- Hangs behind a front wheel of a small carrier and stops the low spray that passes under the fender.
- Fixed to the fender's upright lower end, which is 116 mm wide, by two M3 screws 76 mm apart. Datum: the line of these screws, 105 mm above the ground at ride height.
- The fender's face bends away about 9 mm above that line.
- In a bump the car sinks 14 mm, and the part should still not touch level ground.
- The car drives over hoses 25 mm thick, which may hit it.
- Mud, rain, sun. Four needed each year.

It will be hit from below, so it has to fold and spring back: 2 mm EPDM sheet, laser-cut, with no bends or stiffeners.

The flap reaches 76 mm below its screws and so ends 29 mm above the ground. When the car sinks 14 mm there are still 15 mm left. A hose can brush it then, and the rubber just swings.

Above the screws it has 8 mm, which stays on the flat of the fender and leaves 6.3 mm of rubber over each 3.4 mm hole against tearing. The top is 112 mm wide, 2 mm inside the fender's edge at each side. It tapers to 68 mm at the bottom, with 4 mm corner radii there.

The part in FreeCAD (millimetres):

```python
"""Front flap. x = 0 is the line of its screws."""

from math import acos, sin, tan
import FreeCAD as App
import Part
from FreeCAD import Vector

SHEET_T = 2
WING_BOLT = 38
WING_FLAP = (96, 84)
CLEAR = {3: 3.4, 4: 4.5, 5: 5.5}
BOTH = (1, -1)


def mirrored(half):
    """An outline from its half on the +y side."""
    return [*half, *[(p[0], -p[1], *p[2:]) for p in reversed(half)]]


def outline(*corners):
    """A polygon; a corner's third number is its radius."""
    points, rounded = [Vector(x, y, 0) for x, y, r in corners], []
    for k, (x, y, r) in enumerate(corners):
        here = points[k]
        back = (points[k - 1] - here).normalize()
        on = (points[(k + 1) % len(points)] - here).normalize()
        half = acos(max(-1, back.dot(on))) / 2
        middle = (back + on).normalize()
        rounded.append([here + back * (r / tan(half)), here + middle * (r / sin(half) - r), here + on * (r / tan(half))])
    edges = []
    for a, b in zip(rounded, [*rounded[1:], rounded[0]]):
        edges.append(Part.Arc(*a).toShape())
        edges.append(Part.LineSegment(a[-1], b[0]).toShape())
    return Part.Face(Part.Wire(edges))


def flat(corners, t):
    return outline(*corners).extrude(Vector(0, 0, t))


width, drop = WING_FLAP
flap = flat(mirrored([(8, width / 2 + 8, 2), (8 - drop, width / 2 - 14, 4)]), SHEET_T)
for s in BOTH:
    flap = flap.cut(Part.makeCylinder(CLEAR[3] / 2, SHEET_T, Vector(0, s * WING_BOLT, 0)))

result = flap
Part.show(result)
```
